In a two-stage planetary drive this piece takes the torque of the first planets to the second sun. Heights are from its face beside the planets.

- Three planet studs with 7.035 mm ground shanks, 5.3 mm long, enter from that face on a 19.2 mm radius. Each carries 530 N at peak, 4.7 mm outside the face.
- The sun's shank is square, 11.05 mm across flats and 14.4 mm across its turned corners. It fills heights 2.3 to 12, where its collar stops. This piece hangs on it.
- Peak torque 30.4 N m, both ways, at 375 rpm.
- Round it turns the output carrier: a 54 mm recess from 2.5 up, a plate with a 24 mm hole from 6.5, and a 22 mm bore from 9.5.
- It has no bearing and must be free to move 0.3 mm to each side, and to rise 0.5 mm from the place given here.
- Runs in grease. 400 a year.

Two diameters follow from the room. A 52 mm disc carries the studs and clears the recess by 1 mm all round. A 21.4 mm hub rises to 12 mm in the 22 mm bore, which gives exactly the 0.3 mm of float.

The disc is 5.5 mm thick, so the stud shanks end just below its surface, which lies nearly 1 mm under the plate above, and still nearly 0.5 mm when the piece has risen. Their holes are reamed to 7 mm: 0.035 mm of interference holds the studs, with 3.3 mm of steel outside each hole.

The square hole is broached to 11 mm, 0.05 mm under the shank, and runs through disc and hub. The hub is there to lengthen it: a 5.5 mm disc alone would give the 30.4 N m a much shorter grip. Corner radii of 1.2 mm would leave 3.4 mm of wall, but they would clear the shank's corners only on the diagonal. The hole's flats would end 4.3 mm from their middle and the shank's run on to 4.62 mm, so its eight edges would bite 0.065 mm into the radii, where the flats press only 0.025 mm. The radii are therefore 0.8 mm: the hole's flats run to 4.7 mm, past the shank's edges, and 3.25 mm of wall is left. The piece is turned from 42CrMo4.

CAD program (build123d, mm):

```python
"""First carrier."""

import math
from collections import namedtuple
from build123d import *

Gear = namedtuple("Gear", "module teeth shift backlash pressure_angle", defaults=[20])
MODULE, SHIFT, BACKLASH, PLANETS = 0.8, 0.3, 0.03, 3
SUN1, PLANET1 = Gear(MODULE, 12, SHIFT, 0.06), Gear(MODULE, 36, -SHIFT, BACKLASH)
ORBIT1 = MODULE * (SUN1.teeth + PLANET1.teeth) / 2
SUN_ROOM_D = 22
FLOAT = 0.3
Z_CARRIER1, CARRIER1_D, CARRIER1_T, Z_CARRIER1_HUB = 133, 52, 5.5, 145
SQUARE = 11
SQUARE_R = 0.8  # small enough that the hole's flats run past the edges of the shank's
PIN1_SHANK_D = 7


def polar(radius, angle):
    return radius * math.cos(math.radians(angle)), radius * math.sin(math.radians(angle))


def circle_of(pcd, count, start=0):
    return [polar(pcd / 2, start + 360 * k / count) for k in range(count)]


PINS1_AT = circle_of(2 * ORBIT1, PLANETS)
Turned = namedtuple("Turned", "base outside bore edge")


def contour(blank, steps, way):
    """Radius and height along the outside (way 1) or the bore (way -1), from the bottom up, with its outer corners chamfered."""
    points, low = [], blank.base
    for k, (d, high, *own) in enumerate(steps):
        upper, lower = (*own, None, None)[:2]
        for z, other, along, wish in ((low, k - 1, 1, lower), (high, k + 1, -1, upper)):
            drop = way * (d - steps[other][0]) / 2 if 0 <= other < len(steps) else 9
            size = round(min(blank.edge, drop / 3, (high - low) / 3), 1) if wish is None else wish
            deep, long = size if isinstance(size, tuple) else (size, size)
            r, h = d / 2, z - blank.base
            points += [(r - way * deep, h), (r, h + along * long)][::along] if d and deep >= 0.2 else [(r, h)]
        low = high
    return [p for k, p in enumerate(points) if not k or math.dist(p, points[k - 1]) > 1e-6]


def half_section(blank):
    bore = blank.bore or [(0, blank.outside[-1][1])]
    with BuildSketch(Plane.XZ) as section:
        Polygon(*contour(blank, blank.outside, 1), *contour(blank, bore, -1)[::-1], align=None)
    return section.sketch


def height(blank):
    return blank.outside[-1][1] - blank.base


FIRST_CARRIER = Turned(Z_CARRIER1, [(CARRIER1_D, Z_CARRIER1 + CARRIER1_T), (SUN_ROOM_D - 2 * FLOAT, Z_CARRIER1_HUB)], [(SQUARE, Z_CARRIER1_HUB)], 0.4)

with BuildPart() as carrier:
    revolve(half_section(FIRST_CARRIER), Axis.Z)
    with Locations(*PINS1_AT):
        Hole(PIN1_SHANK_D / 2)
    with BuildSketch():
        RectangleRounded(SQUARE, SQUARE, SQUARE_R)
    extrude(amount=height(FIRST_CARRIER), mode=Mode.SUBTRACT)

result = carrier.part
```
